This is the lower half of a small quadcopter's body and arms. Datum: middle of the rotors, seam plane z = 0, nose toward −y; mm.

- Upper shell: same outline, body 43 × 110, arms 8 wide toward rotors at (±76, ±76), 37.5° from x. Screws 1.4 × 6 at (±12, −47.5), (±10, 49). Moulding gate on the +x side, y = −7 to 7, where its wall stays whole.
- Pod cups replace the arm within 36.5 of each rotor axis; shared screw at 33, 3 mm lamp at 44.
- Four leads per arm, 0.6 to 0.8 thick.
- Legs, turned 35°: pegs 2.6 × 3.6 × 3 at (±26.3, ±36.8), 1.7 screws at (±21, ±33.1).
- Flight board and battery bay: screws at (±16.6, −16) and (±16.6, 18), seat z = 5.5.
- Belly z = −5: door 26 × 57 from y = −13, latch edge y = 49.9; switch nub 2.4 × 3 at (17.3, −2), travel 2; camera socket 4 × 7.6 at (−17.3, −2); camera hooks 3.2 wide at x = ±7.4, entering at y = −42.6 to −30.3, catching at −22.4.
- Nose cap 32.4 wide, z = −3.9 to 7.9.
- Lift 0.52 N per rotor; 1 m falls.
- 100,000 a year.

Almost everything is mounted in this half, so it is an open tray that parts at the seam and needs no side cores. ABS, injection moulded, gives a stiff shell with a 1 mm floor and sides of about 1.2 mm, drafted 4°.

A lip 1 mm high and about 0.5 mm thick rises inside the rim. It stands 0.6 mm in from the outside and locates the upper shell. It stops at the pod cups, which bring their own piece of arm, at the nose cap, and for 15.2 mm at the upper shell's gate, where the rim dips 0.4 mm to clear the scar.

Screws for the upper shell pass through bosses from below, with their heads sunk in wells. Each leg gets a through socket for its peg and a hollow post up to the seam, so the leg's screw can reach the upper half.

In each arm a cross rib with a 1.5 mm slot pinches the leads, and the shared pod screw passes through a lug 1.1 mm thick. Every belly opening goes straight through the floor, so the two mould halves can form it by meeting.

The part in CadQuery (millimetres):

```python
"""Lower shell."""

import math
import cadquery as cq

WALL = 1.0
DRAFT = 1.5
BELLY_DRAFT = 4
BOSS_DRAFT = 1
PLAY = 0.1
REBATE, LIP_HEIGHT, LOWER_WALL = 0.5, 1, 1.1  # the shells' seam is stepped: a lip on the lower stands in a rebate of the upper
GATE_WIDTH = 14  # the step stops at the upper shell's gate, where its wall stays whole
ROTOR_OFFSET = 76
ARM_ANGLE = 37.5
CORNERS = [(-1, -1), (1, -1), (1, 1), (-1, 1)]
BODY_HALF_WIDTH = 21.5
BODY_HALF_LENGTH = 55  # the tail repeats the nose's taper
BODY_STRAIGHT = 31
END_HALF_WIDTH = 17.8
TAIL_CORNER = 4
NOSE_CORNER = 1
BELLY = -5
FLOOR = BELLY + WALL
NOSE_HALF_WIDTH = 16.2
NOSE_BOTTOM, NOSE_TOP = -3.9, 7.9
NOSE_WALL = 2
NOSE_BACK = -BODY_HALF_LENGTH + NOSE_WALL + 1.3
ARM_HALF_WIDTH = 4
ARM_START, ARM_END = 17, 79
ARM_BOTTOM = ((20, -2.7), (58, BELLY))
FLARE_OUTER, FLARE_INNER, FLARE_SLOPE = 62, 68, 0.5
ARM_SCREWS = (25.5, 33)
KEY_HALF_WIDTH, KEY_THICKNESS, KEY_HEIGHT = 1.7, 1, 1.4
CLIP_AT, CLIP_SLOT, CLIP_FLOOR = 55, 1.5, -1.4
LAMP_AT = 44
LAMP_SEAT = -0.7
LAMP_D = 3
POD_R = 14.5
CUP_END = 36.5  # the cup carries the underside of the arm this far, so that it comes off alone
LUG_HALF_WIDTH, LUG_START, LUG_THICKNESS = 2.55, 30.3, 1.1
HEEL = (57, 58.3)
LEG_ANGLE = 35
LEG_SCREW, LEG_PEG = 44, 37.5
PEG_SIZE = (2.6, 3.6, 3)
SCREW_LENGTH = 6
PILOT, CLEARANCE, WELL, BOSS_D, WELL_BOSS_D = 1.1, 1.7, 3.1, 3.1, 5.3
SHELL_SCREWS = [(-12, -47.5), (12, -47.5), (-10, 49), (10, 49)]
SHELL_SCREW_SEAT = 3
ROOT_CLEARANCE = 2
BAY_HALF_WIDTH = 13.2
BAY_FRONT = -12
BAY_TOP = 5.5
DOOR_FRONT = BAY_FRONT - WALL
DOOR_END = 44
DOOR_SILL = DOOR_FRONT - 0.15
LATCH_HALF_WIDTH = 4
LATCH_EDGE = 49.9
BOARD_THICKNESS = 0.8
BOARD_Z = BAY_TOP + WALL + 0.3
BOARD_TOP = BOARD_Z + BOARD_THICKNESS
BOARD_SCREWS = [(x, y) for y in (-16, 18) for x in (-16.6, 16.6)]
SWITCH_AT = (17.3, -2)
SWITCH_TRAVEL = 2
SLIDER_NUB = (2.4, 3)
SLIDER_OVERRUN = 0.3
CAMERA_SOCKET_AT, CAMERA_SOCKET_SIZE = (-17.3, -2), (4, 7.6)
HOOKS_X, HOOK_Y, HOOK_WIDTH, HOOK_POST, HOOK_REACH = (-7.4, 7.4), -32, 3.2, 1.6, 10
HOOK_TIP = HOOK_Y + HOOK_POST + HOOK_REACH
BARB_Y = HOOK_TIP - 2  # where its back meets the edge of its window


def slope(angle):
    return math.tan(math.radians(angle))


def along(line, x):
    """The height at x of the straight line through two points."""
    (x0, z0), (x1, z1) = line
    return z0 + (z1 - z0) * (x - x0) / (x1 - x0)


def heading(sx, sy, angle):
    """The direction from a corner toward the body."""
    return math.degrees(math.atan2(-sy * slope(angle), -sx))


PODS = [cq.Location((sx * ROTOR_OFFSET, sy * ROTOR_OFFSET, 0), (0, 0, 1), heading(sx, sy, ARM_ANGLE)) for sx, sy in CORNERS]
LEGS = [cq.Location((sx * HEEL[0], sy * HEEL[1], 0), (0, 0, 1), heading(sx, sy, LEG_ANGLE)) for sx, sy in CORNERS]
HANDS = [sx * sy for sx, sy in CORNERS]  # 1: the rotor turns anticlockwise, seen from above


def together(features):
    """Several solids on one workplane."""
    return cq.Workplane().newObject(list(features))


def tapered(outline, z0, z1, draft=BOSS_DRAFT):
    """A prism with that outline at z0, which narrows toward z1."""
    start = outline.translate(cq.Vector(0, 0, z0))
    if z1 > z0 or not draft:
        return cq.Solid.extrudeLinear(start, [], cq.Vector(0, 0, z1 - z0), draft)
    end = outline.offset2D((z1 - z0) * slope(draft), "intersection")[0]
    return cq.Solid.makeLoft([start, end.translate(cq.Vector(0, 0, z1))])


def post(d, z0, z1, draft=BOSS_DRAFT, x=0, y=0):
    """A round boss or core pin of diameter d at z0, which narrows toward z1."""
    height, foot, direction = abs(z1 - z0), cq.Vector(x, y, z0), cq.Vector(0, 0, z1 - z0)
    if draft:
        return cq.Solid.makeCone(d / 2, d / 2 - height * slope(draft), height, foot, direction)
    return cq.Solid.makeCylinder(d / 2, height, foot, direction)


def pad(x0, x1, y0, y1, z0, z1, draft=0):
    """A rib, pad or pocket with that rectangle at z0."""
    outline = cq.Workplane(origin=((x0 + x1) / 2, (y0 + y1) / 2, 0)).rect(abs(x1 - x0), abs(y1 - y0)).val()
    return tapered(outline, z0, z1, draft)


def body_plan(inset):
    half, end = BODY_HALF_WIDTH - inset, BODY_HALF_LENGTH
    drop = BODY_HALF_WIDTH - END_HALF_WIDTH
    radius = ((end - BODY_STRAIGHT) ** 2 + drop ** 2) / (2 * drop) - inset
    face, tail = end - min(inset, WALL) * NOSE_WALL, end - inset

    def bow(y):
        return half - radius + math.sqrt(radius ** 2 - (y - BODY_STRAIGHT) ** 2)

    face_mid, tail_mid = (face + BODY_STRAIGHT) / 2, (tail + BODY_STRAIGHT) / 2
    plan = (
        cq.Workplane()
        .moveTo(half, -BODY_STRAIGHT)
        .lineTo(half, BODY_STRAIGHT)
        .threePointArc((bow(tail_mid), tail_mid), (bow(tail), tail))
        .lineTo(-bow(tail), tail)
        .threePointArc((-bow(tail_mid), tail_mid), (-half, BODY_STRAIGHT))
        .lineTo(-half, -BODY_STRAIGHT)
        .threePointArc((-bow(face_mid), -face_mid), (-bow(face), -face))
        .lineTo(bow(face), -face)
        .threePointArc((bow(face_mid), -face_mid), (half, -BODY_STRAIGHT))
        .close()
    )
    outline = plan.val().fillet2D(TAIL_CORNER - inset, plan.vertices(">Y").vals())
    if not inset:
        outline = outline.fillet2D(NOSE_CORNER, cq.Workplane(obj=outline).vertices("<Y").vals())
    return outline


def arm_plan(inset, hand):
    half, flare = ARM_HALF_WIDTH - inset, 8 * FLARE_SLOPE
    edges = [[(ARM_START, side * half), (start + inset / 4, side * half), (start + inset / 4 + 8, side * (half + flare)), (ARM_END - inset, side * (half + flare))]
             for side, start in ((-1, FLARE_OUTER if hand > 0 else FLARE_INNER), (1, FLARE_INNER if hand > 0 else FLARE_OUTER))]
    return cq.Wire.makePolygon([cq.Vector(x, y, 0) for x, y in [*edges[0], *reversed(edges[1])]], close=True)


def lower_prism(plan, inset, bottom, *hand):
    """The lower half's outside, or its room, which reaches up past the lip."""
    return tapered(plan(inset * LOWER_WALL, *hand), inset * (LIP_HEIGHT + 2 * PLAY), bottom, BELLY_DRAFT)


def lower_arm(inset, hand):
    (x0, z0), (x1, z1) = ARM_BOTTOM
    side_view = (
        cq.Workplane("XZ")
        .polyline([(0, along(ARM_BOTTOM, 0) + inset), (x1, z1 + inset), (ARM_END + 1, z1 + inset), (ARM_END + 1, 2), (0, 2)])
        .close()
        .extrude(12, both=True)
    )
    arm = cq.Workplane(obj=lower_prism(arm_plan, inset, BELLY - 1, hand)).intersect(side_view)
    if not inset:
        flanks = arm.edges().filter(lambda e: e.Center().z < z0 and e.Length() > 20 and abs(e.tangentAt(0).x) > 0.9)
        arm = flanks.chamfer(0.5)
    return arm


def lower_skin(inset):
    arms = {hand: lower_arm(inset, hand).val() for hand in (1, -1)}
    skin = cq.Workplane(obj=lower_prism(body_plan, inset, BELLY + inset))
    if not inset:
        skin = skin.edges("<Z").chamfer(0.5)
    return skin.union(together(arms[hand].moved(pod) for pod, hand in zip(PODS, HANDS)))


def seam_step(inset, height):
    """Body and arms over the seam, that far inside the skin: the lip, or its rebate."""
    return (
        cq.Workplane(obj=tapered(body_plan(inset), 0, height, 0))
        .union(together(tapered(arm_plan(inset, hand), 0, height, 0).moved(pod) for pod, hand in zip(PODS, HANDS)))
        .cut(at_pods(pad(0, CUP_END + inset, -POD_R, POD_R, 0, height)))
        .cut(pad(BODY_HALF_WIDTH - 2 * WALL, BODY_HALF_WIDTH, -GATE_WIDTH / 2 - inset, GATE_WIDTH / 2 + inset, 0, height))
    )


def boss_keys(x):
    """Two ribs that key a boss of the upper arm against sliding, and keep the leads out from under it."""
    near = BOSS_D / 2
    return [pad(x + side * near, x + side * (near + KEY_THICKNESS), -KEY_HALF_WIDTH, KEY_HALF_WIDTH, 0, KEY_HEIGHT, BOSS_DRAFT) for side in (-1, 1)]


def nose_opening():
    """The cap's outline, widest at the seam."""
    half, lean = NOSE_HALF_WIDTH + PLAY, slope(DRAFT)
    side = [(half + NOSE_BOTTOM * lean, NOSE_BOTTOM - PLAY), (half, 0), (half - NOSE_TOP * lean, NOSE_TOP + PLAY)]
    return (
        cq.Workplane("XZ", origin=(0, NOSE_BACK, 0))
        .polyline([*side, *[(-x, z) for x, z in reversed(side)]])
        .close()
        .extrude(5)
        .edges("|Y")
        .filter(lambda e: abs(e.Center().z) > 1)
        .fillet(1.5 + PLAY)
    )


def at_pods(*features):
    return together(feature.moved(pod) for pod in PODS for feature in features)


def at_legs(*features):
    return together(feature.moved(leg) for leg in LEGS for feature in features)


def belly_openings():
    """Door, switch slider, camera socket and camera hooks."""
    (sx, sy), (cx, cy), (cw, cl) = SWITCH_AT, CAMERA_SOCKET_AT, CAMERA_SOCKET_SIZE
    across, run = SLIDER_NUB[0] / 2 + 2 * PLAY, (SLIDER_NUB[1] + SWITCH_TRAVEL) / 2 + SLIDER_OVERRUN
    outlines = [(-BAY_HALF_WIDTH, BAY_HALF_WIDTH, DOOR_SILL, DOOR_END + 0.3),
                (-LATCH_HALF_WIDTH - 0.3, LATCH_HALF_WIDTH + 0.3, DOOR_END, LATCH_EDGE),
                (sx - across, sx + across, sy - run, sy + run),
                (cx - cw / 2 - 0.3, cx + cw / 2 + 0.3, cy - cl / 2 - 0.3, cy + cl / 2 + 0.3)]
    half = HOOK_WIDTH / 2 + PLAY
    for x in HOOKS_X:
        outlines += [(x - half, x + half, HOOK_Y - HOOK_REACH - 0.6, HOOK_Y + HOOK_POST + PLAY), (x - half, x + half, BARB_Y - PLAY / 2, HOOK_TIP + 2 * PLAY)]
    return [pad(*outline, BELLY - 1, FLOOR + 0.01) for outline in outlines]


def screw_wells():
    """The recesses for the heads of the shell screws, which open downward."""
    return [post(WELL + 0.2, BELLY - 1, SHELL_SCREW_SEAT, BOSS_DRAFT, x, y) for x, y in SHELL_SCREWS]


def gate_relief():
    """The lower rim dips under the scar of the upper shell's gate, so that the seam shuts."""
    return pad(BODY_HALF_WIDTH - 2 * WALL, BODY_HALF_WIDTH + WALL, -GATE_WIDTH / 2 - 0.4, GATE_WIDTH / 2 + 0.4, PLAY, -0.4, 5)


def arm_end():
    """The part of the lower arm that belongs to the pod's cup."""
    return pad(0, CUP_END + 2 * PLAY, -POD_R, POD_R, BELLY - 1, LIP_HEIGHT + 1, BOSS_DRAFT)


def make_lower_shell():
    inner, boss_top = ARM_HALF_WIDTH - WALL / 2, SHELL_SCREW_SEAT + WALL
    peg_x, peg_y, socket_top = PEG_SIZE[0] / 2 + PLAY, PEG_SIZE[1] / 2 + PLAY, BELLY + PEG_SIZE[2]

    # an end wall, the lamp's seat, a lug under the inner pod screw, and a clip that pinches the leads
    arm_fittings = (
        cq.Workplane(obj=pad(CUP_END, CUP_END + 1.4, -inner, inner, BELLY, 0, BOSS_DRAFT))
        .cut(arm_end())
        .union(pad(LAMP_AT - 2.6, LAMP_AT + 2.6, -inner, inner, BELLY, LAMP_SEAT))
        .intersect(lower_arm(WALL / 2, 1))
        .union(together([pad(LUG_START, CUP_END + WALL, -LUG_HALF_WIDTH, LUG_HALF_WIDTH, -LUG_THICKNESS, 0), *boss_keys(ARM_SCREWS[1])]))
        .union(pad(CLIP_AT - 0.5, CLIP_AT + 0.5, 0.3 - inner, inner - 0.3, FLOOR - 0.2, LIP_HEIGHT - PLAY, 0.6))
        .cut(pad(CLIP_AT - 1, CLIP_AT + 1, -CLIP_SLOT / 2, CLIP_SLOT / 2, CLIP_FLOOR, LIP_HEIGHT))
    )

    # a socket for the leg's peg, and a post that meets the upper shell's boss
    leg_seats = (
        at_legs(
            pad(LEG_PEG - peg_x - WALL, LEG_PEG + peg_x + WALL, -peg_y - 1.6, peg_y + 1.6, FLOOR - 0.2, socket_top, BOSS_DRAFT),
            post(ROOT_CLEARANCE + 2 * WALL, 0, FLOOR - 0.2, -BOSS_DRAFT, LEG_SCREW),
        )
        .combine()
        .intersect(lower_skin(WALL / 2))
    )

    shell = (
        lower_skin(0)
        .union(seam_step(REBATE + PLAY, LIP_HEIGHT))
        .cut(lower_skin(WALL))
        .cut(at_pods(arm_end()))
        .union(at_pods(*arm_fittings.solids().vals()))
        .union(leg_seats)
        .union(together(post(WELL_BOSS_D + 0.6, FLOOR - 0.2, boss_top + 0.8, BOSS_DRAFT, x, y) for x, y in SHELL_SCREWS))
        .union(together(pad(x - 0.5, x + 0.5, NOSE_BACK + PLAY, y - 2, FLOOR - 0.2, FLOOR + 2.5) for x, y in SHELL_SCREWS[:2]))  # backs the nose cap
        .union(together(post(BOSS_D + 0.3, FLOOR - 0.2, BAY_TOP, BOSS_DRAFT, x, y) for x, y in BOARD_SCREWS))
    )
    return (
        shell.cut(nose_opening())
        .cut(together([gate_relief(), *belly_openings(), *screw_wells()]))
        .cut(at_pods(post(LAMP_D + 1.5 * PLAY, BELLY, 0, 0, LAMP_AT), post(CLEARANCE, BELLY, 0, 0, ARM_SCREWS[1])))
        .cut(at_legs(
            post(ROOT_CLEARANCE, 0, BELLY, 0.6, LEG_SCREW),
            pad(LEG_PEG - peg_x, LEG_PEG + peg_x, -peg_y, peg_y, socket_top, BELLY - 1, 0.6),
        ))
        .cut(together(post(CLEARANCE, 0, boss_top, 0, x, y) for x, y in SHELL_SCREWS))
        .cut(together(post(BOSS_D + 0.4, boss_top + 1, boss_top, 8, x, y) for x, y in SHELL_SCREWS))  # takes the upper boss
        .cut(together(post(PILOT, BAY_TOP, BOARD_TOP - SCREW_LENGTH - 0.6, 0, x, y) for x, y in BOARD_SCREWS))
    )


result = make_lower_shell()
```
